Dust that slips round the filter of a robot vacuum ends up in its fan, so the filter's back needs a seal against the wall of the dust box. The wall has a window 96 by 30 mm with rounded corners. The filter's frame overlaps the window by 4.4 mm at each end, 3.5 mm below and 7.8 mm above, and stands 1.4 mm from the wall. Suction of up to 4,000 Pa on the window's side draws the filter toward the wall. Owners take the filter out often to clean it, and the seal must stay on it. One goes into each of 500,000 robots a year.

The gap is small but varies with two mouldings, so the seal has to be soft. Self-adhesive foam 2 mm thick is squeezed to 1.4 mm, by 30%, and takes up the variation without pushing the filter away. With the filter blocked, 4,000 Pa over 96 by 30 mm adds 11.5 N in the closing direction.

The opening equals the window, so no foam stands in the air's way. The band is 3.2 mm wide, just inside the frame's narrowest border of 3.5 mm. That makes it 102.4 by 36.4 mm outside.

A flat ring of constant thickness needs no mould. It is die cut from sheet, and its adhesive side holds it on the filter's frame. Outside corners are rounded at 4.2 mm, so that the band keeps its width round them and has no sharp tips to lift when the filter is handled.

The model, in OpenSCAD:

```openscad
// Filter gasket. It lies flat here, with z through the foam. x is measured from the robot's middle and y is the height above the ground, so the ring lies off the origin.

$fn = 96;

FILTER = [-82, 14, 28, 58];  // edges of the wall's window: two in x, then two in y
FOAM = 2;
radius = 1;  // corners of the window
border = 3.2;  // width of the ring

// A rectangle with edges [x0, x1, y0, y1] and corners of radius r, grown on all sides.
module rect(edges, r, grow = 0) {
    offset(r = r + grow)
        translate([edges[0] + r, edges[2] + r])
            square([edges[1] - edges[0] - 2 * r, edges[3] - edges[2] - 2 * r]);
}

difference() {
    linear_extrude(height = FOAM)
        rect(FILTER, radius, border);
    translate([0, 0, -1])
        linear_extrude(height = FOAM + 2)
            rect(FILTER, radius);
}
```
